Inside a flooded aluminium hull shell, two M5 screws of 316 stainless steel from outside need something to screw into. They stand 34 mm apart along the hull, on its lowest line, and are tightened to 3 N m. The shell is 158.75 mm inside with a wall of 3.2 mm, too thin to tap. Nobody can reach in with a spanner once the hull is closed, so the piece has to stay in place when both M5 screws are out; the shell can take further flush screws between them. It lives in sea water against anodised aluminium. Each vehicle has two such places, which makes two a year. Past the shell's wall the M5 screws reach 9.1 mm in one and 6.8 mm in the other.

One bar with both threads can't turn, and it does the work of two loose nuts. I mill it from 6061-T6, the metal of many hull shells, so bar and shell make no galvanic cell between them, and anodise it. The stainless screws do make one with its threads, so every screw goes in with thread locker or anti-seize paste, to keep the water out and the threads from seizing.

It measures 50 x 18 mm and is 9 mm thick at the crown. At 3 N m an M5 screw pulls with about 3 / (0.2 x 0.005) = 3 kN, and 9 mm of thread, nearly twice the screw's diameter, carries that in aluminium. So do the 6.8 mm that the shorter pair reaches, still 1.4 times the diameter. The face toward the shell is milled to its inside radius of 79.4 mm. A flat bar would touch only along its two edges, with a gap of 0.5 mm under the screws, and the shell would be drawn into it.

Two M4 threads, 12 mm apart between the M5 pair, take countersunk screws of the bar's own. They hold it while the others are out.

The model, in FreeCAD:

```python
"""Nut bar. Drawn with its crown up; on the hull's lowest line the crown faces down."""

import math

import FreeCAD as App
import Part
from FreeCAD import Vector

HULL_D = 165.1
HULL_WALL = 3.175
HULL_R = HULL_D / 2
INNER_R = HULL_R - HULL_WALL
BACKING_T = 9
NUT_BAR_L, NUT_BAR_W, NUT_BAR_PITCH, NUT_BAR_FIXING_PITCH = 50, 18, 34, 12
SIDES = (1, -1)


def drilled(shape, d, depth, places, lead=1.0):
    """A hole down from each place, begun lead above it and run out lead below."""
    holes = [Part.makeCylinder(d / 2, depth + 2 * lead, Vector(x, y, -depth - lead)) for x, y in places]
    return shape.cut(holes)


NUT_BAR_HOLES, NUT_BAR_FIXINGS = ([(s * pitch / 2, 0) for s in SIDES] for pitch in (NUT_BAR_PITCH, NUT_BAR_FIXING_PITCH))


def crowned_plate(length, width, holes):
    """A tapped plate that lies against the inside of a shell, z = 0 on its crown."""
    x, y = -length / 2, width / 2
    edge_z = math.sqrt(INNER_R**2 - y**2) - INNER_R
    left, right = Vector(x, -y, edge_z), Vector(x, y, edge_z)
    crown = Part.Arc(left, Vector(x, 0, 0), right).toShape()
    sides = Part.makePolygon([right, Vector(x, y, -BACKING_T), Vector(x, -y, -BACKING_T), left])
    profile = Part.Face(Part.Wire([crown] + sides.Edges))
    plate = profile.extrude(Vector(length, 0, 0))
    return drilled(plate, 5, BACKING_T, holes)


bar = crowned_plate(NUT_BAR_L, NUT_BAR_W, NUT_BAR_HOLES)
bar = drilled(bar, 4, BACKING_T, NUT_BAR_FIXINGS)

result = bar
Part.show(result)
```
